In a robot's wrist this shaft takes the drive from a mitre gear to the strain wave gear of the last axis. Distances run along it from the point where the two mitre gears' axes cross; mm.

- Mitre gear: bore 8, back face at 20, M3 set screw at 16, backlash shim of 0.5 behind it. The shaft must end at least 7 short of the crossing point.
- Lip seal for a 12 mm shaft: 21.5 to 28.5.
- Bearing 12 × 24 × 6: 29.1 to 35.1.
- Wave generator: bore 8, hub from 60 to 66.5, key 2 × 2 × 6. Ahead of the hub it leaves a bore of 21.
- Bearing 8 × 16 × 5: 66.5 to 71.5.
- Both bearings are pressed on.
- 0.7 N m peak, 6,000 rpm, in grease.
- One per robot, 1,000 a year.

Torque is no problem here: 0.7 N m gives about 11 MPa even in the 6.8 mm left under the keyway. Fits, shoulders and the seal decide the shape.

I turn it from C45, 63.5 mm long. The middle is 15 mm thick, from 35.1 to 60. One end locates the larger bearing and the other the wave generator's hub, and it passes the 21 mm bore freely. The 12 mm length runs on under the seal to 23.2 and tapers from there to 20.5. Its end is the shoulder on which the shim and mitre gear rest, so the shim's thickness sets the backlash.

Bearing seats are ground 0.009 mm over size for the press fit. At 6,000 rpm a lip would wear a groove in soft steel, so its track is induction hardened before grinding.

The taper is there for the seal, whose lip comes from the mitre gear's end and has to climb the step at 20.5. An edge only broken by 0.3 mm would be 11.4 mm across, 1.4 mm more than the lip should meet first, and could cut or fold it. So the step has a smooth lead-in at 20° to the axis, from 10 mm at 20.5 to 12 mm at 23.2. The lip runs at about 27, clear of it, and a ring 1 mm wide is left to carry the shim.

The wave generator gets a keyway 1.2 mm deep. The mitre gear's set screw bears on a flat 0.5 mm deep, which also keeps its burr out of the bore.

The part in CadQuery (millimetres):

```python
"""J6 input shaft. z = 0 lies 62.5 mm from the wrist centre, where the mitre gears' axes cross, and z rises toward that point."""

import cadquery as cq

WRIST_FACE = 54
SHAFT_FIT = 0.009  # m5 under bearings and keyed hubs
END_FLOAT = 0.1
SHIM_T = 0.5  # each input shaft's stack is measured, and a shim of 0.1 to 1.2 on its outer bearing is chosen to leave that end float
B688 = dict(d=8, od=16, b=5)
B6901 = dict(d=12, od=24, b=6)
FLAT_17 = dict(flange=11, depth=15, out_t=11, recess_z=9.5, bearing=B688)  # J5 and J6: the flat cup unit of size 17, 62 x 26
KEYS = {8: (2, 6), 12: (4, 10), 14: (5, 12)}  # DIN 6885 A: shaft, then width and length
FLAT = 0.5  # depth of a set screw's flat
MITRE_BACK = 20
MITRE_SCREW = 16
MITRE_SHIM = dict(d=8, od=14, b=0.5)  # DIN 988, chosen by thickness to set the backlash
J5_BEARING_Z = 3.5
J6_SINK = 2.5
J6_BEARING_SEAT = 28.5
J6_SEAT = WRIST_FACE - J6_SINK + FLAT_17["flange"]


def bearing_heights(gear):
    """Lower face of the small bearing, and a height from which wave_hub places the collar. This shaft's larger bearing lies at J6_BEARING_Z."""
    return gear["out_t"] - gear["depth"] - gear["bearing"]["b"], J5_BEARING_Z if gear is FLAT_17 else gear["recess_z"]


def wave_hub(gear):
    """The two ends of a wave generator's hub: it lies between the inner bearing and the shaft's collar."""
    return gear["out_t"] - gear["depth"], bearing_heights(gear)[1] - 1


def keyway(d, z):
    w, length = KEYS[d]
    return (
        cq.Workplane("YZ", origin=(d / 2 - 0.6 * w, 0, z))
        .rect(w, length)
        .extrude(0.6 * w)
        .edges("|X")
        .fillet(w / 2 - 0.05)
    )


def screw_flat(d, z):
    return cq.Workplane("YZ", origin=(d / 2 - FLAT, 0, z)).rect(d + 4, 4.5).extrude(FLAT)


MITRE_TOE = 8  # a shaft's end from the wrist centre
WRIST_KEY = sum(wave_hub(FLAT_17)) / 2
J6_BEARING_Z = J6_SEAT - J6_BEARING_SEAT - END_FLOAT - SHIM_T - B6901["b"]
J6_SHOULDER = J6_SEAT - MITRE_BACK - MITRE_SHIM["b"]
SEAL_LEAD_D, SEAL_LEAD_L = 10, 2.7  # lead-in for the seal's lip, at 20 degrees to the axis: small end and length

bottom, top = bearing_heights(FLAT_17)[0], J6_SEAT - MITRE_TOE
collar_z = wave_hub(FLAT_17)[1]
small_r = (B688["d"] + SHAFT_FIT) / 2
large_r = (B6901["d"] + SHAFT_FIT) / 2
collar_r = 1.25 * B6901["d"] / 2
edge = 0.3  # broken edges; those of the seal's taper stay unbroken

# half section of (radius, height) points
profile = [
    (0, bottom),
    (small_r, bottom),
    (small_r, collar_z),
    (collar_r, collar_z),
    (collar_r, J6_BEARING_Z),
    (large_r, J6_BEARING_Z),
    (large_r, J6_SHOULDER - SEAL_LEAD_L),
    (SEAL_LEAD_D / 2, J6_SHOULDER),
    (small_r, J6_SHOULDER),
    (small_r, top),
    (0, top),
]

result = (
    cq.Workplane("XZ")
    .polyline(profile)
    .close()
    .revolve(360, (0, 0), (0, 1))
    .edges("<Z or >Z")
    .chamfer(edge)
    .edges(cq.selectors.RadiusNthSelector(-1))
    .chamfer(edge)
    .cut(keyway(B688["d"], WRIST_KEY))
    .cut(screw_flat(B688["d"], J6_SEAT - MITRE_SCREW))
)
```
